The mist of a toy jet pack leaves through this part, which also clamps the atomiser. It must come off with a screwdriver so the wick can be changed.

Datum: the jet pack's axis, positions rearward from the barrel's front face.

- The atomiser is a 16 mm disc between two silicone rings, 16 mm outside and 12 mm inside. The outer ring must be held with its rear face at 34.0 mm, which takes 45 N.
- The rings sit in a 16.4 mm bore in the tank's lid.
- The lid offers two 4 mm bosses with 1.6 mm pilots, 13.2 mm to each side of the axis, ending at 35.6 mm.
- The barrel's rear face is at 35.5 mm, with a 16.4 mm opening on the axis. A small arch on it starts 13.2 mm above the axis and stands out 1.2 mm.

Keep at least the middle 9 mm of the disc open. Styling wants a rocket nozzle with a spine along its top, under the arch. Wet, handled by children. 200,000 a year.

The clamping height decides the part. A 16 mm spigot reaches from the flange at 35.6 mm forward to 34.0 mm. The flange lands on the lid's bosses, so the squeeze is set by the mouldings and not by how hard the screws are turned.

The throat is 10 mm and opens to about 15 mm behind, so the spray has room to spread before it meets a wall.

Two lugs take 2 mm screws, about 23 N each. There is 2.4 mm of plastic under each head, and the heads lie sunk in wells.

It is an ABS moulding, parted on the flange. A ring groove, 2.8 mm deep, cores the flange from its hidden face, since a solid one would sink. The spine is hollowed too, from both ends. A peak in the bore alone, begun at 40.2 mm, would leave 3.5 mm of plastic above it, against 2 to 2.4 mm in the wall beside it, and the spine would sink in plain view. So the groove runs 7 mm deep under the spine, in a pocket 3 mm wide and from 8.6 to 9.8 mm above the axis at its mouth, and the bore peaks behind that, from 44 mm. Above the peak that leaves 2.5 mm at most (11.0 - 8.5). The pocket's corners stay inside the round groove, so both draw from the mould together. The spine's top, 12.4 mm above the axis, passes 0.8 mm under the foot of the arch.

The part in CadQuery (millimetres):

```python
"""Nozzle. z runs rearward along the jet pack's axis from the barrel's front face; -x is up."""

import math
import cadquery as cq

THIN = 1.4
DRAFT = 1
BARREL = [(0, 13.7), (0.7, 14.5), (4, 14.7), (4.5, 14.1), (10, 15), (17, 15.6), (28, 16), (28.6, 16.9), (34.5, 16.9), (35.5, 15.9)]  # along, radius
BARREL_L = BARREL[-1][0]
TANK_TO = 29.5
DISC_D = 16
DISC_T = 0.6
SEAL_FITTED = 1.25
DISC_X = TANK_TO + THIN + SEAL_FITTED
NOZZLE_END, LUG_Y, LUG_T, SPINE_W = 48, 13.2, 2.4, 6


def cone(d, z0, z1, draft=DRAFT):
    """A pin or hole along z, d across at z0, that widens by its draft toward z1."""
    length = abs(z1 - z0)
    grown = d + 2 * length * math.tan(math.radians(draft))
    base, along = cq.Vector(0, 0, z0), cq.Vector(0, 0, z1 - z0)
    if draft:
        return cq.Solid.makeCone(d / 2, grown / 2, length, base, along)
    return cq.Solid.makeCylinder(d / 2, length, base, along)


def turned(points):
    """The solid that a profile of (radius, z) sweeps about z."""
    return cq.Workplane("XZ").polyline(points).close().revolve(360, (0, 0, 0), (0, 1, 0))


NOZZLE_Z = BARREL_L + 0.1

seat = DISC_X + DISC_T + SEAL_FITTED
nozzle = turned([(5, seat), (DISC_D / 2, seat), (DISC_D / 2, NOZZLE_Z), (11.8, NOZZLE_Z), (11.7, NOZZLE_Z + 3), (10.8, NOZZLE_Z + 4.4), (9.7, NOZZLE_Z + 4.8), (9.4, NOZZLE_END - 3), (8.6, NOZZLE_END), (7.4, NOZZLE_END), (7.3, NOZZLE_Z + 1.5), (5.1, NOZZLE_Z + 1)])


def spine(z, r, half):
    return cq.Wire.makePolygon([cq.Vector(*p) for p in [(-r, -half, z), (-7.6, -half - 0.6, z), (-7.6, half + 0.6, z), (-r, half, z)]], close=True)


nozzle = nozzle.union(cq.Solid.makeLoft([spine(NOZZLE_Z, 12.4, SPINE_W / 2), spine(NOZZLE_Z + 4.6, 12, SPINE_W / 2 - 0.2), spine(NOZZLE_END, 9.9, SPINE_W / 2 - 1.2)], True))  # along the top
nozzle = nozzle.cut(cone(3.4, NOZZLE_Z + 8.4, NOZZLE_END, 2).translate(cq.Vector(-6.8, 0, 0)))  # the bore peaks under it
nozzle = nozzle.cut(turned([(8.4, NOZZLE_Z), (8.5, NOZZLE_Z + 2.8), (10, NOZZLE_Z + 2.8), (10.1, NOZZLE_Z)]))


def pocket(z, low, high, half):
    return cq.Wire.makePolygon([cq.Vector(*p) for p in [(-high, -half, z), (-low, -half, z), (-low, half, z), (-high, half, z)]], close=True)


nozzle = nozzle.cut(cq.Solid.makeLoft([pocket(NOZZLE_Z + 2.7, 8.6, 9.8, 1.5), pocket(NOZZLE_Z + 7, 8.7, 9.7, 1.4)], True))  # the groove runs deeper under the spine

for y in (-LUG_Y, LUG_Y):
    at = cq.Vector(0, y, 0)
    nozzle = (
        nozzle.union(cone(6.2, NOZZLE_Z + 5.4, NOZZLE_Z).translate(at))
        .cut(cone(4.1, NOZZLE_Z + LUG_T, NOZZLE_END).translate(at))
        .cut(cone(2.2, NOZZLE_Z, NOZZLE_END, 0).translate(at))
    )

result = nozzle
```
